- Where a monitor mast meets its foot there is a square inside corner that collects dirt. This piece rounds it off.
- Datum: the corner line between the foot's flat top and the upright front face of a cover strip on the mast. The two faces stand at 90°.
- The strip is 41 mm wide and runs far above the corner.
- The foot's top runs on flat for more than 140 mm from the corner line.
- Mast and foot turn together, so nothing moves here.
- Load: a cleaning cloth. Disinfectant daily.
- Needed: 60 a year.

The corner needs a hollow curve large enough for a cloth and a fingertip. I use a 14 mm radius, the full 41 mm width of the strip.

The piece is 15 mm high and 15 mm deep. The curve stops 1 mm short of each seating face. That leaves a 1 mm edge at both ends, not a feather edge that would break or lift. But each edge stands as a 1 mm step, and left bare, the step and the piece's two flat sides would still make small square corners that collect dirt. So once the painted piece is glued on, I fill these corners with a bead of neutral-cure silicone, wiped to a small hollow. Where the piece's sides lie flush with the strip's, the bead is wiped flush too. It also keeps disinfectant out of the joints. The bead is laid at fitting, so the program draws only the bare piece.

It is printed in PA12 powder and painted dark. Bending sheet would not give two square backs with a curve between them, and a mould for 60 a year makes no sense. The two flat backs, each 41 × 15 mm, take adhesive. The piece is solid: at this size hollowing would save little, and would leave a pocket for fluid.

The part in FreeCAD (millimetres):

```python
"""Mast toe. Blends the strip into the foot. A wiped bead of silicone, laid at fitting, fills the small corners round it."""

import math

import FreeCAD as App
import Part
from FreeCAD import Vector

MAST_STRIP = (41, 1177)
TOE_R = 14

half, edge = MAST_STRIP[0] / 2, 1
size = TOE_R + edge
mid = TOE_R * math.sqrt(0.5)

foot_end = Vector(-size, -half, edge)
strip_end = Vector(-edge, -half, size)
sides = Part.makePolygon([
    foot_end,
    Vector(-size, -half, 0),
    Vector(0, -half, 0),
    Vector(0, -half, size),
    strip_end,
])
hollow = Part.Arc(strip_end, Vector(-size + mid, -half, size - mid), foot_end).toShape()

profile = Part.Face(Part.Wire(sides.Edges + [hollow]))
toe = profile.extrude(Vector(0, 2 * half, 0))

result = toe
Part.show(result)
```
